The ram of a stamping press pushes a drive screw down by direct contact. This part, under the upper shoe, must pull it up again, yet let go of it sideways.

Datum: the screw's axis, x = y = 0; heights count down from the shoe.

- Screw head: a disc, 65 mm across and 8 mm thick, under a cap nut, 25 mm across and 14 mm high, which touches the shoe. Below the disc is a 26 mm collar.
- The head slides out towards −x and back in by hand, and may arrive a little low.
- An 8 mm index pin hangs from the shoe at (28.6, 7.1), 21 mm long, and stands in a notch in the disc's rim.
- Shoe: M5 threads at (16.9, ±36.3), (34.6, ±20) and (−12, ±39.5); 5 mm dowels at (0, ±40.5).
- Room: 27.5 mm below the shoe when the press is shut; punch plates start at x = 56.
- Pull: up to 2.3 kN, 50 times a minute.
- 12 a year, each removable from its dowels.

A U that opens towards −x gives the sideways release. Its recess is 65.4 mm wide for the disc and 22.6 mm high for disc and cap nut, so the head has 0.6 mm of play. Below that remains a 3.4 mm lip, which carries the disc. In all the plate is 26 mm thick and clears what is below by 1.5 mm.

The lip is the weak section. If all 2.3 kN sat on its inner edge, 8.2 mm from the root and spread over a half circle of 103 mm, it would bend at about 95 MPa. C45 takes that without hardening.

A head that arrives low or off-centre is guided by the mouth, flared 1.5 mm over 8 mm. A 9 mm hole at the recess's edge makes room for the index pin.

The plate is milled from both sides and tumbled. Its dowel holes, 5.06 mm for a slip fit, are wire-cut: the wire starts in the screw holes and runs through 0.4 mm slits.

The model, in FreeCAD:

```python
"""U plate. z = 0 is its underside, and z = U_T lies against the shoe."""

import math
import FreeCAD as App
import Part
from FreeCAD import Vector


def polar(radius, angle):
    return Vector(radius * math.cos(math.radians(angle)), radius * math.sin(math.radians(angle)), 0)


CLEARANCE = {3: 3.4, 4: 4.5, 5: 5.5, 8: 9, 12: 13.5}
COUNTERBORE = {4: 8, 5: 9.5, 8: 14, 12: 20}
DOWEL_D = 8
U_DOWEL_D = 5
EASY = 0.06
LEAD_IN, LEAD_IN_L = 1.5, 8  # the flare of the mouth
DISC_D = 65
DISC_T = 8
NOTCH_R = 29.5
NOTCH_ANGLE = 14
CAP_NUT_H = 14
U_R, U_MOUTH_R, U_LEGS, U_BACK, U_T, U_CORNER, U_SINK, SLIT_W = 46, 24.5, 23, 44, 26, 4, 5.5, 0.4
U_RECESS_R, U_PLAY = DISC_D / 2 + 0.2, 0.6
U_LIP = U_T - CAP_NUT_H - DISC_T - U_PLAY
U_SCREWS = [polar(40, a) for a in (-65, 65, -30, 30)] + [Vector(-12, -39.5, 0), Vector(-12, 39.5, 0)]
U_DOWELS = [Vector(0, -40.5, 0), Vector(0, 40.5, 0)]
U_SLITS = list(zip(U_SCREWS[:2] + U_SCREWS[4:], U_DOWELS * 2))  # the wire's way from the screw holes through the dowel holes
INDEX_PIN = polar(NOTCH_R, NOTCH_ANGLE)


def slot(a, b, width, z0, z1):
    """A round-ended bar from a to b."""
    along = (b - a).normalize() * (width / 2)
    side = Vector(-along.y, along.x, 0)
    wire = Part.Wire([
        Part.LineSegment(a - side, b - side).toShape(),
        Part.Arc(b - side, b + along, b + side).toShape(),
        Part.LineSegment(b + side, a + side).toShape(),
        Part.Arc(a + side, a - along, a - side).toShape(),
    ])
    wire.translate(Vector(0, 0, z0))
    return Part.Face(wire).extrude(Vector(0, 0, z1 - z0))


def lead_in(x, width, z0, z1):
    """A section of the flare, square to the channel."""
    return Part.makePolygon([
        Vector(x, -width / 2, z0),
        Vector(x, width / 2, z0),
        Vector(x, width / 2, z1),
        Vector(x, -width / 2, z1),
        Vector(x, -width / 2, z0),
    ])


def holes(places, d, z0, z1):
    return [Part.makeCylinder(d / 2, z1 - z0, Vector(p.x, p.y, z0)) for p in places]


def u_slot(radius, z0, z1):
    return slot(Vector(0, 0, 0), Vector(-2 * U_LEGS, 0, 0), 2 * radius, z0, z1)


def leg_edges(shape, y):
    """The upright edges at the ends of the legs, at y and -y."""
    ends = [Vector(-U_LEGS, -y, U_T / 2), Vector(-U_LEGS, y, U_T / 2)]
    return [e for e in shape.Edges if any((e.CenterOfMass - p).Length < 0.01 for p in ends)]


plate = u_slot(U_R, 0, U_T)
plate = plate.common(Part.makeBox(U_LEGS + U_BACK, 4 * U_R, U_T, Vector(-U_LEGS, -2 * U_R, 0)))
plate = plate.makeChamfer(U_CORNER, leg_edges(plate, U_R))
plate = plate.cut(u_slot(U_MOUTH_R, 0, U_T))
plate = plate.makeFillet(2, leg_edges(plate, U_MOUTH_R))

plate = plate.cut(u_slot(U_RECESS_R, U_LIP, U_T))
flare = Part.makeLoft([
    lead_in(-U_LEGS, 2 * U_RECESS_R + 2 * LEAD_IN, U_LIP - LEAD_IN, U_T + LEAD_IN),
    lead_in(-U_LEGS + LEAD_IN_L, 2 * U_RECESS_R, U_LIP, U_T),
], True, True)
plate = plate.cut(flare)

plate = plate.cut(holes([INDEX_PIN], DOWEL_D + 1, U_LIP, U_T))
plate = plate.cut(holes(U_SCREWS, CLEARANCE[5], 0, U_T))
plate = plate.cut(holes(U_SCREWS, COUNTERBORE[5], 0, U_SINK))
plate = plate.cut(holes(U_DOWELS, U_DOWEL_D + EASY, 0, U_T))
for a, b in U_SLITS:
    plate = plate.cut(slot(a, b, SLIT_W, 0, U_T))

result = plate
Part.show(result)
```
